The cheek is the side of a tray in which an agarose gel, 4 to 5 mm deep, is cast at 50 °C. Heights count from the tray's bottom plate, on which it stands, and lengths from the plate's middle; the plate is 143 mm long. The cheek also carries a comb rack by two ears, 8 mm wide at -48 mm and 5 mm wide at +58 mm, with undersides at 14.5 mm; the rack must fit one way only. A lifting handle, 60 x 7.5 mm, is fixed outside with its top at 19 mm and takes about 2 N. At both ends a sponge seal slides down from above and presses on the cheek up to 9 mm high. There are 2.3 mm between the gel's edge and the tank wall, and the lid lands at 20 mm.

With 2.3 mm of room I use 2 mm clear acrylic, which leaves 0.3 mm for lifting the tray out. It is routed, as its lower edge and face are cemented.

The ends are upright for the first 10 mm, so the sponge has a full face to seal on. Above that they slope back by 3 mm up to the top at 19 mm, and lead the sponge in as it comes down.

The rack sits in two notches 4.5 mm deep. Their 1 mm corner radii leave flats exactly 8 and 5 mm wide, so an ear centres itself as it settles. The rear notch is 7 mm wide at the top, and the 8 mm ear can't enter it. Because the cheek stands on the bottom plate, that plate's thickness doesn't change the height of the combs above the gel's floor.

The model, in FreeCAD:

```python
"""Cheek. Stands on the liner, the tray's bottom plate, and carries the rack, so that the liner's thickness doesn't change the depth of the wells.

Drawn lying flat: x runs along the tray from its middle, y is the height above the liner, z the thickness."""

import FreeCAD as App
import Part
from FreeCAD import Vector

GEL_L = 140
BED_Z, LINER_T, CHEEK_T = 10, 2, 2
SQUEEZE = 1.5
TRAY_L = GEL_L + 2 * SQUEEZE
GEL_Z = BED_Z + LINER_T
CHEEK_H, CHEEK_LAND, CHEEK_LEAD = 19, 10, 3     # above the land the ends slope back, to lead the sponge in
CHEEK_OUTLINE = [(-TRAY_L / 2, 0), (TRAY_L / 2, 0), (TRAY_L / 2, CHEEK_LAND), (TRAY_L / 2 - CHEEK_LEAD, CHEEK_H),
                 (CHEEK_LEAD - TRAY_L / 2, CHEEK_H), (-TRAY_L / 2, CHEEK_LAND)]
COMB_H = 21.5
TIP_Z = GEL_Z + 1                   # leaves each well a floor
RACK_T = 8
RACK_Z = TIP_Z + COMB_H - RACK_T
KNOB_Y = -48
RAIL_Y = 58
RAIL_T = 5
EARS = [(KNOB_Y, 8), (RAIL_Y, RAIL_T)]          # place along the tray (x here) and width; the wide ear doesn't enter the rear notch
NOTCH_H, NOTCH_R = GEL_Z + CHEEK_H - RACK_Z, 1  # the round corners centre an ear in its notch

points = [Vector(x, y, 0) for x, y in CHEEK_OUTLINE]
cheek = Part.Face(Part.makePolygon(points + points[:1])).extrude(Vector(0, 0, CHEEK_T))

for y, width in EARS:
    notch_w = width + 2 * NOTCH_R
    notch = Part.makeBox(notch_w, 2 * NOTCH_H, CHEEK_T, Vector(y - notch_w / 2, CHEEK_H - NOTCH_H, 0))
    upright = [e for e in notch.Edges if e.BoundBox.ZLength > CHEEK_T / 2]
    cheek = cheek.cut(notch.makeFillet(NOTCH_R, upright))

result = cheek
Part.show(result)
```
